This screw works a wire clamp from the front of a terminal block. It turns in place while a threaded steel yoke climbs or descends on it. Datum: the copper bar's top face, z 0, on the screw's axis.
- To clamp, it stands on the bar; to open, it must push the yoke down.
- Yoke: M3.5 × 0.6 thread, moving between z 0.1 and 7.4.
- Housing: a plastic shaft of 5.6 mm diameter from z 9.5 to 18.7. Two ribs in it, 4.7 mm apart, run up from z 9.5. The screw goes in from above and must then stay in.
- Driver: flat blade, 0.8 × 4 mm, up to 1.6 Nm.
- The screw is live: keep it at least 4 mm below the shaft's mouth.
- A million a year.

Full torque passes through the thread above the yoke. On a 2.76 mm core, 1.6 Nm makes about 390 MPa of shear, which would twist off a soft screw. So it is cold headed and rolled from 23MnB4, hardened to class 10.9 and zinc plated.

The shank is 8.6 mm long and its thread stops 0.9 mm short of the head, at z 7.7, just above the yoke's highest position. The head, 4.6 mm across, turns freely between the ribs.

A collar at the foot of the head does the rest. At 4.9 mm it is 0.1 mm a side too large for the ribs: its lower cone spreads them on the way in, and it snaps out beneath them. Backing the screw out brings the collar against the ribs' ends, and the yoke is driven down.

The slot is 0.9 mm wide and 1.3 mm deep. The head's top, at z 12.2, lies 6.5 mm below the mouth.

The model, in build123d:

```python
"""Clamp screw. Here z = 0 is the underside of its head, 8.6 mm above the brief's datum when the screw stands on the bar."""

from build123d import *

SHAFT_D = 5.6
CLAMP_D, CLAMP_PITCH, CLAMP_L = 3.5, 0.6, 8.6  # M3.5
CLAMP_HEAD, CLAMP_SLOT = (4.6, 3.6), (0.9, 1.3)  # for a blade 0.8 x 4
CLAMP_COLLAR = (4.9, 0.15, 0.45, 0.8)  # across (to +-0.05), top of its lead-in cone, of its land and of its coned back


def screw_section(d, pitch, length, head, collar=None, rolled=True):
    """Half section of a cheese-head screw whose head ends at z = 0. The thread stops short of the head."""
    neck, r, top = (d - 0.65 * pitch) / 2, head[0] / 2, head[1]
    shank = [(d / 2, pitch - length), (d / 2, -1.5 * pitch), (neck, -1.5 * pitch)] if rolled else [(neck, pitch - length)]
    rim = [(collar[0] / 2, collar[1]), (collar[0] / 2, collar[2]), (r, collar[3])] if collar else []
    return [(0, -length), (neck - 0.15, -length), *shank, (neck, -0.2), (neck + 0.2, 0), (r, 0), *rim, (r, top - 0.2), (r - 0.2, top), (0, top)]


CLAMP_SCREW = (CLAMP_D, CLAMP_PITCH, CLAMP_L, CLAMP_HEAD, CLAMP_COLLAR)
section = screw_section(*CLAMP_SCREW)
slot = CLAMP_SLOT

with BuildPart() as screw:
    with BuildSketch(Plane.XZ):
        Polygon(*section, align=None)
    revolve()
    with Locations((0, 0, section[-1][1])):
        Box(SHAFT_D, slot[0], 2 * slot[1], mode=Mode.SUBTRACT)

result = screw.part
```
